Under the rotor of a centrifuge, a plastic cover shields the motor from spilled samples. This part seals the cover's flange to the floor of the steel bowl. All sizes are about the bowl's centre.

- The floor has a 124 mm hole, which must stay open for the motor and its cooling air.
- The flange is 162 mm across, 2.5 mm thick and flat outside a radius of about 67 mm.
- Four spacers, 8 mm across, stand on a 146 mm circle at 90° and pass through the flange. Washers on top of them hold it down to 2 mm above the floor; between them the flange can bow.
- It meets water, blood, detergent and 70% ethanol, at room temperature.
- It is laid in by hand and replaced when the cover has been off. 2,000 a year.

The gap is fixed at 2 mm, and a thin plastic flange spans about 100 mm between screws. A hard gasket would lift it there, so the seal has to be soft. I take closed-cell EPDM sponge, which soaks up hardly any liquid and stands the cleaning agents.

A 3 mm sheet is squeezed by a third. That leaves some spring where the flange bows.

The ring follows its neighbours, 162 mm outside and 124 mm inside, so it can be placed by eye. The four holes are 8.4 mm and drop over the spacers. They leave 3.8 mm of sponge to the outer edge and 6.8 mm to the inner one, enough for a steel-rule die to cut without tearing. One flat shape, cut in one stroke, needs nothing more.

The part in build123d (millimetres):

```python
"""Cover gasket."""

from math import cos, radians, sin
from build123d import *

ON_FLOOR = (Align.CENTER, Align.CENTER, Align.MIN)


def polar(r, angle):
    return r * cos(radians(angle)), r * sin(radians(angle))


SPACERS = [polar(73, a) for a in range(45, 360, 90)]
BOWL_HOLE = 62
GASKET_T = 3
LIMITER_D = 8
COVER_R = 81


def holes(places, d, plane=Plane.XY, depth=400):
    """Holes from a plane, along its normal."""
    with Locations(plane), Locations(*places):
        Cylinder(d / 2, depth, align=ON_FLOOR, mode=Mode.SUBTRACT)


with BuildPart() as p:
    Cylinder(COVER_R, GASKET_T, align=ON_FLOOR)
    holes([(0, 0)], 2 * BOWL_HOLE)
    holes(SPACERS, LIMITER_D + 0.4)

result = p.part
```
